Dealers lower a 175 kg battery into a truck with a hoist, and it swings. Design the piece that leads it to the middle of its well and holds it there sideways. One stands at each side wall, so we need 400 a year.

Take the well's floor and the side wall's inner face as datums. The well is 712 mm wide between the walls; the battery tray is 624 wide and 627 high, with a flat steel side. It may come down touching either wall. Once seated it should have 3 to 5 mm of play on each side. A weld runs along the corner between floor and wall.

In a side impact of 1 g the battery presses on one guide with 1.7 kN.

Between tray and wall there are 44 mm a side. The guide stands out 40, which leaves 4 mm of play.

I cut it as a flat profile from 10 mm S355 and weld it upright against the wall. The laser gives the ramp for nothing, where a bent guide would need several folds. The ramp starts 2 mm from the wall at a height of 238, so a tray that slides down the wall is caught by it. It moves the tray 38 mm inward over 188 mm of drop, an angle of 11°, steep enough for the battery's weight to carry it down.

Below a height of 50 the edge is upright and holds the seated tray. A radius of 100 blends the two, so nothing catches. On the remaining 40 mm or so of upright edge, 1.7 kN gives 4 MPa. The lower corner is cut off by 8 mm to clear the well's weld.

CAD program (OpenSCAD, mm):

```openscad
// Battery guide. It stands against a side panel at x = 0; its ramp leads the hoisted tray to the middle from anywhere in the well.

$fn = 360;

SHEET = 4;
BOX_HALF = 360;
WALL_T = 10;
BOX_INNER = BOX_HALF - SHEET;
BATTERY = [624, 212, 627];
GUIDE_PLAY = 4;
GUIDE_LAND = 50;
GUIDE_H = 240;
GUIDE_TIP = 2;
GUIDE_R = 100;  // between land and ramp
FOOT_CHAMFER = 8;

reach = BOX_INNER - BATTERY[0] / 2 - GUIDE_PLAY;

// The ramp's lean from the vertical
lean = atan2(reach - GUIDE_TIP, GUIDE_H - GUIDE_TIP - GUIDE_LAND);

// Points of an arc from angle a to angle b
function arc(centre, r, a, b) =
    let (steps = ceil($fn * abs(b - a) / 360))
    [for (i = [0:steps])
        let (t = a + (b - a) * i / steps)
        centre + r * [cos(t), sin(t)]];

module guide_profile() {
    polygon(concat(
        [
            [-FOOT_CHAMFER, 0],
            [0, FOOT_CHAMFER],
            [0, GUIDE_H],
            [-GUIDE_TIP, GUIDE_H - GUIDE_TIP]
        ],
        arc([-reach + GUIDE_R, GUIDE_LAND - GUIDE_R * tan(lean / 2)],
            GUIDE_R, 180 - lean, 180),
        [[-reach, 0]]
    ));
}

module guide() {
    rotate([90, 0, 0])
        linear_extrude(height = WALL_T, center = true)
            guide_profile();
}

guide();
```
